Under a small deburring spindle we want a guard that takes the knock when a casting's edge comes up beside the burr, before the spindle's body does. Take the spindle's axis and the lower end of its 40 mm body as datum. Below that end a 16 mm shaft and a 26 mm collet nut turn, the nut from 19 to 43 mm down.

Two ground steel rods, 10 mm h6 with 1 mm chamfers at their ends, come down 46 mm in front of the axis and 40 mm apart. They end 7 mm below the datum and are all that holds the guard. Cutting dust and coolant are everywhere. The spindle must come out without taking the guard's rods from their holder. 250 a year.

A flat plate does this job: 6 mm stainless steel 304, laser cut, since it will be scraped bare and stay wet.

It is 106 × 72 mm with 10 mm corners, and reaches 47 mm behind the spindle's axis and 59 mm in front, round both rods. The hole for the spindle is 46 mm. That leaves 15 mm round the turning shaft, and both the collet nut and the 40 mm body pass through. With its underside level with the rods' ends, the plate lies 1 mm below the body.

The two rod holes are reamed to 9.98 mm after cutting, because a laser's edge is too rough for a press fit. The rods are pressed in through the full 6 mm, of which 5 mm grips above their chamfers, and no screws can shake loose beside the burr.

CAD program (CadQuery, mm):

```python
"""Guard shoe. z = 0 is its underside, 7 mm below the lower end of the spindle's body; the spindle's axis is at x = 281, and +x is the front."""

import cadquery as cq

SIDES = (-1, 1)
TIGHT = 0.02

SPINDLE_X = 281
SPINDLE_D = 40
CLAMP_END = 340
CLAMP_HALF = 36
GUIDE_X = 327
GUIDE_Y = 20
GUIDE_D = 10
SHOE = 6

shoe_blank = (
    cq.Workplane("XY", origin=(234, 0, 0))
    .box(CLAMP_END - 234, 2 * CLAMP_HALF, SHOE, centered=(False, True, False))
    .edges("|Z")
    .fillet(10)
)

result = (
    shoe_blank
    .copyWorkplane(cq.Workplane("XY", origin=(0, 0, SHOE)))
    .pushPoints([(SPINDLE_X, 0)])
    .hole(SPINDLE_D + 6)
    .copyWorkplane(cq.Workplane("XY", origin=(0, 0, SHOE)))
    .pushPoints([(GUIDE_X, s * GUIDE_Y) for s in SIDES])
    .hole(GUIDE_D - TIGHT)
)
```
